A small support is wanted behind the head of a robot column, to carry the rear edge of a light sheet cover and the upper end of a cable conduit. Its datum is the column's flat rear face, level with the head's top. The cover's edge comes down at that level, 87 mm behind the face. The conduit hangs from a 28 mm collar, passes through with 22 mm diameter, and is centred 60 mm behind the face. M5 threads are in the column 42 and 107 mm below the datum; a rail fills the face from 145 mm down. Allow for a 100 N hand load at the outer edge. Build 300 a year, for indoor use.

The load stands off a flat wall, so an angle with one leaf on the column and one as a shelf is the simplest form. It is laser-cut from 3 mm mild steel, folded once and powder coated.

The shelf is 87 mm deep, to meet the cover's edge, and 50 mm wide. A 100 N push at its end gives 8.7 N m, which the upright leaf carries down to its upper screw. Across that hole, over (50 - 5.5) x 3² / 6 = 67 mm³, it makes 130 MPa, a little over half the yield of S235.

A 22.5 mm hole passes the conduit, whose collar rests on the steel around it. At least 13 mm of metal remains on every side. The upright leaf is 127 mm tall, which takes in both column threads and ends 18 mm above the rail. Its two 5.5 mm holes are 65 mm apart, so the stay can't turn.

The part in CadQuery (millimetres):

```python
"""Hood stay. Origin on the column's back, at the stay's lower end."""

import cadquery as cq

CLEAR = {3: 3.4, 4: 4.5, 5: 5.5, 6: 6.6, 8: 9, 10: 11, 12: 13.5, 16: 17.5}  # ISO 273 medium
COLUMN_D = 200
COLUMN_TOP = 2755
FACE_X = COLUMN_D / 2
BRIDGE_T = 12
BRIDGE_TOP = COLUMN_TOP + BRIDGE_T
HOOD_REAR = -187
BRACKET_T = 3
CONDUIT_X = -160
CONDUIT_D = 22
STAY_W, STAY_Z, STAY_SCREWS_Z = 50, 2640, (2660, 2725)

t, height = BRACKET_T, BRIDGE_TOP - STAY_Z

result = (
    cq.Workplane("XZ")
    .moveTo(0, 0)
    .lineTo(0, height - 2 * t)
    .tangentArcPoint((-2 * t, height), relative=False)
    .lineTo(HOOD_REAR + FACE_X, height)
    .lineTo(HOOD_REAR + FACE_X, height - t)
    .lineTo(-2 * t, height - t)
    .tangentArcPoint((-t, height - 2 * t), relative=False)
    .lineTo(-t, 0)
    .close()
    .extrude(STAY_W / 2, both=True)
    .copyWorkplane(cq.Workplane("YZ"))
    .pushPoints([(0, z - STAY_Z) for z in STAY_SCREWS_Z])
    .hole(CLEAR[5], t)
    .copyWorkplane(cq.Workplane("XY", origin=(0, 0, height)))
    .pushPoints([(CONDUIT_X + FACE_X, 0)])
    .hole(CONDUIT_D + 0.5, t)
)
```
